An axle for the front wheel of a toy rover, fixed in the wheel's hub cap and turning in the frame; 100,000 a year.

Along the axle, from the seat in the frame on which the pin is held against pulling out:
- The frame's plastic boss runs from 0 to 14.3 mm. Its bore will be cored to suit the pin, with a mouth 1.2 mm wider than the pin at the seat.
- Behind the seat is a recess 5.4 mm across and 1.4 mm deep; nothing may stand out of it.
- The hub cap's stem starts after 0.4 mm of end play. It is 5.6 mm across with a flat 2.3 mm from the axis, and needs 1 mm of wall round the pin. The cap is 20.8 mm deep, and its outer 3 mm must stay closed.
- Loads: 67 N pull outward; 30 N upward, acting 5.1 mm inboard of the boss's outer end.

A headed pin needs no second fastener. Cold heading forms it from C10C steel wire with almost no waste, which suits 100,000 a year.

The shank is 2.5 mm, which leaves just over 1 mm of plastic at the stem's flat. It bends most where the cap's tight fit begins, 11 mm outboard of the load: 30 × 11 = 330 N·mm, or 330 / 1.53 = 216 MPa, which this steel takes when cold-worked.

The length under the head is 32.2 mm: 14.3 in the boss, 0.4 of play and 17.5 in the cap, where it bottoms with 3.3 mm still closed beyond it.

The head is 5 mm across and 1 mm high, so it lies 0.4 mm below the recess's rim. Against the 3.7 mm mouth of the bore it bears on 8.9 mm², and 67 N gives 7.5 MPa on the plastic.

The tip has a 0.3 mm chamfer to find the hole. A knurl rolled near the tip does the holding; it isn't drawn.

The model, in CadQuery:

```python
"""Front wheel pin. Its head stands on z = 0, the seat in the frame, and its shank points down, which is outboard."""

import cadquery as cq

FRONT_RIM_Y = 39
PIN_D = 2.5
PIN_HEAD_D = 5
PIN_HEAD_H = 1
PIN_SEAT_Y = 29.8
PIN_TIP_Z = 23

FRONT_PIN_L = FRONT_RIM_Y + PIN_TIP_Z - PIN_SEAT_Y

head = cq.Workplane("XY").circle(PIN_HEAD_D / 2).extrude(PIN_HEAD_H).faces(">Z").edges().fillet(0.3)
shank = cq.Workplane("XY").circle(PIN_D / 2).extrude(-FRONT_PIN_L).faces("<Z").edges().chamfer(0.3)

result = head.union(shank)
```
